Each wearer of our prosthetic leg needs a socket for the stump below the knee: 200 a year, no two alike. Design it on this scan.

Zero is the top of a titanium adapter plate, 60 mm across and 6 mm thick, with four M6 threads on a 36 mm square. The screws are 30 mm long, countersunk in a 6 mm disc of 64 mm with a 5 mm rounded lower edge, which lies inside. A 10 mm pad covers it.

The limb is round and 69 mm across at 34 mm up, where it meets the pad, 87 deep by 91 wide at 113, and 93 by 77 above the condyles at 158. Weight should rest below the kneecap, at 110 mm. The back must stay low for bending the knee.

Toe-off puts 160 N m on the base, the proof load 390 N m once. It is worn against a liner, with sweat.

With every piece different, a mould makes no sense. The socket is sintered in PA12 straight from the scan, lying on its side so that bending pulls along the layers.

The screws fix the floor: 30 mm less the disc and the plate leaves 18 mm. A recess of 60.5 mm locates the plate. The floor meets the wall in a 5 mm radius, into which the disc's edge fits.

The wall is 5.9 mm thick near the floor, where the leg doesn't yet share the load: 160 N m × 38.2 mm / 817,000 mm⁴ = 7.5 MPa, and 18 MPa at proof. The corner will see more, so it needs a fatigue test. Higher up the wall thins to 3.5 mm.

A bar 6 mm proud under the kneecap bears the weight. Two side ears rise about 154 mm and close in over the condyles to hold the leg on; the back stays some 45 mm lower. The brim flares and is rolled, so no edge cuts.

CAD program (CadQuery, mm):

```python
"""Socket.  A bar under the kneecap bears the weight; the two ears close in above the condyles and hold the leg on.
Heights count from the prosthetic leg's ankle axis: the top of the adapter plate, the brief's zero, lies at z = 186.5. X points forward."""

import math
import cadquery as cq

ADAPTER_Z = 180.5
ADAPTER_T = 6
ADAPTER_D = 60
ADAPTER_HOLES = 36
SOCKET_FLOOR = 18
SOCKET_CORNER = 5
DISC_T = 6
SOCKET_ROWS = [(180, 32, 32, 5.9), (195, 35.7, 35.7, 5.9), (210, 38.3, 38.3, 5.9), (230, 40.5, 40.5, 4.4), (265, 44, 44, 3.5), (300, 47, 49, 3.5), (320, 48.5, 49.5, 3.5), (345, 50, 42, 3.5)]
SOCKET_BRIM = [(-60, 292), (-40, 300), (-22, 328), (0, 341), (24, 333), (42, 318), (60, 313)]  # its height from back to front
BRIM_ROLL = [(17, 0), (11, 0.5), (7.5, 2.2), (5, 4), (2.6, 4.7), (0.7, 3.9), (0, 2), (1, -0.2), (3.5, -1.9), (7, -3), (11, -3.4), (17, -3.5)]
BAR_Z, BAR_H, BAR_W, BAR_PROUD = 297, 16, 30, 6  # the patellar bar: half its height and half its width
SOCKET_SEAT = ADAPTER_Z + ADAPTER_T
DISC_Z = SOCKET_SEAT + SOCKET_FLOOR


def polar(radius, angle):
    return radius * math.cos(math.radians(angle)), radius * math.sin(math.radians(angle))


def smooth_row(rows, x):
    """The row at x, on smooth curves through the given rows."""
    k = min(max(sum(row[0] <= x for row in rows) - 1, 0), len(rows) - 2)
    before, a, b, after = rows[max(k - 1, 0)], rows[k], rows[k + 1], rows[min(k + 2, len(rows) - 1)]
    step = b[0] - a[0]
    t = (x - a[0]) / step
    return [q + (r - q) * ease(t, 0, 1) + step * t * (1 - t) * ((1 - t) * (r - p) / (b[0] - before[0]) - t * (s - q) / (after[0] - a[0])) for p, q, r, s in zip(before, a, b, after)]


def ease(x, start, end):
    t = min(max((x - start) / (end - start), 0), 1)
    return t * t * (3 - 2 * t)


ADAPTER_SCREWS = [(sx * ADAPTER_HOLES / 2, sy * ADAPTER_HOLES / 2) for sx in (-1, 1) for sy in (-1, 1)]


def socket_section(angle):
    """Points of the wall at an angle from the front: up the outside, over the brim, and down the inside to the floor's corner."""
    brim = lambda a: smooth_row(SOCKET_BRIM, polar(SOCKET_ROWS[-2][1], a)[0])[1]
    stretch = math.hypot(1, (brim(angle + 10) - brim(angle - 10)) / polar(SOCKET_ROWS[-2][1], 90 - 20)[0])  # keeps the roll round where the brim slopes
    roll = [(brim(angle) - depth * stretch, out) for depth, out in BRIM_ROLL]
    waist = SOCKET_ROWS[3][0]
    upper = [waist + (roll[0][0] - waist) * share for share in (0, 0.3, 0.55, 0.75, 0.9)]
    outside = [(z, 0) for z in [*(row[0] for row in SOCKET_ROWS[:3]), *upper]]
    inside = [(z, -smooth_row(SOCKET_ROWS, z)[3]) for z in [*reversed(upper), (waist + DISC_Z + SOCKET_CORNER) / 2, DISC_Z + 1.5 * SOCKET_CORNER, DISC_Z + SOCKET_CORNER]]
    points = []
    for z, out in outside + roll + inside:
        _, deep, wide, wall = smooth_row(SOCKET_ROWS, z)
        x, y = polar(deep + out, angle)[0], polar(wide + out, angle)[1]
        bar = BAR_PROUD * ease(abs(z - BAR_Z), BAR_H, 0) * ease(abs(y), BAR_W, 0) * ease(-out, 0, wall) * (x > 0)
        points.append(cq.Vector(x - bar, y, z))
    return points


side = socket_section(90)
marks = [0]
for a, b in zip(side, side[1:]):
    marks.append(marks[-1] + (b - a).Length)
sections = []
for angle in range(-180, 181, 6):
    points = socket_section(angle)
    floor = points[-1] - cq.Vector(*polar(SOCKET_CORNER, angle), SOCKET_CORNER)
    sections.append(cq.Wire.assembleEdges([cq.Edge.makeSpline(points, parameters=marks), cq.Edge.makeTangentArc(points[-1], cq.Vector(0, 0, -1), floor)]))
wall = [face for face in cq.Solid.makeLoft(sections).Faces() if face.geomType() != "PLANE"]
rims = [edge for face in wall for edge in face.Edges() if edge.BoundingBox().zmax < DISC_Z + 1]
ends = [cq.Face.makeFromWires(cq.Wire.assembleEdges([rim])) for rim in rims]
body = cq.Solid.makeSolid(cq.Shell.makeShell([*wall, *ends]))

adapter = cq.Workplane(origin=(0, 0, SOCKET_SEAT)).circle(ADAPTER_D / 2 + 0.25).extrude(-2 * ADAPTER_T)
screws = (
    cq.Workplane(origin=(0, 0, DISC_Z + DISC_T))
    .pushPoints(ADAPTER_SCREWS)
    .circle(6.6 / 2)
    .extrude(-(SOCKET_FLOOR + DISC_T))
)
socket = cq.Workplane(obj=body).cut(adapter).cut(screws)

result = socket
```
